This wheel takes the drive from a 12-tooth pinion of module 0.3, 9.3 mm away, and passes about 0.66 N m at stall to the shaft on which it is fixed. The shaft ends in 13 splined teeth of module 0.4, turned to 5.5 mm across and 2.2 mm long above a shoulder, with roots at 4.5 mm. Counting from that shoulder, other gears turn 0.4 mm below, a bush begins 0.4 mm above the splined part, and a 6.6 mm shaft stands 11.2 mm from the axis; it runs greased in a closed servo, 50,000 a year.

A 9.3 mm centre distance with 12 teeth leaves 50 for the wheel, 15.36 mm across its tips. That clears the neighbouring shaft by 11.2 − 7.68 − 3.3 = 0.22 mm. The teeth carry 0.66 / 0.0075 = 88 N on a face of only 2.2 mm, with an estimated 560 MPa in the root. Aluminium would not stand that, so the wheel is 42CrMo4, turned, broached, hobbed and hardened to 52 HRC.

The hole has 13 slots, 0.78 mm wide, which take the shaft's teeth. They share the torque at about 27 MPa on average, so the press doesn't have to carry it. It only centres and holds the wheel, with 0.03 mm on the tips of the splined teeth. The middle of the hole is 4.8 mm and stays clear of the tooth roots. I take 0.04 mm off the wheel's teeth for backlash.

The model, in build123d:

```python
"""Third wheel."""

import math
from build123d import *

STAGE_3 = (0.3, 12, 50)
STAGE_4 = (0.4, 13, 43)
PRESSURE_ANGLE = 20
SHIFT = 0.4  # pinions out, wheels in
BACKLASH = 0.015  # off the teeth of the pinions and the output gear
WHEEL_BACKLASH = 0.04  # off those of the three wheels, whose axles stand in moulded seats
TOOTH_CHAMFER = 0.15


def wheel_d(stage):
    return stage[0] * (stage[2] + 2 - 2 * SHIFT)


FACE_3 = 2.2
STUB_PRESS = 0.03
LARGE_STUB = (5.5, 4.8, 0.78, STUB_PRESS)


def toothed(module, teeth, shift, backlash=BACKLASH):
    """Involute teeth, the first on +X. They run a little past the tip circle, which the blank gives."""
    alpha = math.radians(PRESSURE_ANGLE)
    pitch_r = module * teeth / 2
    base_r = pitch_r * math.cos(alpha)
    root_r, over_r = pitch_r + module * (shift - 1.25), pitch_r + module * (shift + 1.05)
    thickness = module * (math.pi / 2 + 2 * shift * math.tan(alpha)) - backlash

    def flank(r, side, at=None):
        roll = math.acos(min(base_r / r, 1))
        half = thickness / (2 * pitch_r) + math.tan(alpha) - alpha - math.tan(roll) + roll
        return Vector(at or r, 0).rotate(Axis.Z, side * math.degrees(half))

    start_r = max(base_r, root_r)
    radii = [start_r + (over_r - start_r) * (k / 4) ** 1.5 for k in range(5)]
    step = 360 / teeth
    tooth = [Edge.make_spline([flank(r, side) for r in radii]) for side in (-1, 1)]
    tooth.append(Edge.make_line(flank(over_r, -1), flank(over_r, 1)))
    if root_r < base_r:
        tooth += [Edge.make_line(flank(start_r, side, root_r), flank(start_r, side)) for side in (-1, 1)]
    tooth.append(Edge.make_three_point_arc(
        flank(start_r, 1, root_r), Vector(root_r, 0).rotate(Axis.Z, step / 2), flank(start_r, -1, root_r).rotate(Axis.Z, step)))
    outline = Face(Wire([edge.rotate(Axis.Z, k * step) for k in range(teeth) for edge in tooth]))
    return outline if outline.normal_at().Z > 0 else -outline


def stub_hole(teeth, stub):
    """The broached hole that takes a pinion's stub teeth."""
    stub_d, pilot_d, slot, press = stub
    with BuildSketch() as hole:
        with PolarLocations(0, teeth):
            Rectangle(stub_d, slot, align=(Align.MIN, Align.CENTER))
        Circle((stub_d - press) / 2, mode=Mode.INTERSECT)
        Circle(pilot_d / 2)
    return hole.sketch


def disc_profile(diameter, face):
    """Outside of a plain gear blank as (radius, z)."""
    r, c = diameter / 2, TOOTH_CHAMFER
    return [(r - c, 0), (r, c), (r, face - c), (r - c, face)]


stage = STAGE_3
height = FACE_3
profile = [(0, 0), *disc_profile(wheel_d(STAGE_3), FACE_3), (0, FACE_3)]
pinion_teeth = STAGE_4[1]
stub = LARGE_STUB

with BuildPart() as part:
    with BuildSketch(Plane.XZ):
        Polygon(*profile, align=None)
    revolve(axis=Axis.Z)
    extrude(toothed(stage[0], stage[2], -SHIFT, WHEEL_BACKLASH), amount=height, mode=Mode.INTERSECT)
    extrude(stub_hole(pinion_teeth, stub), amount=height, mode=Mode.SUBTRACT)

result = part.part
```
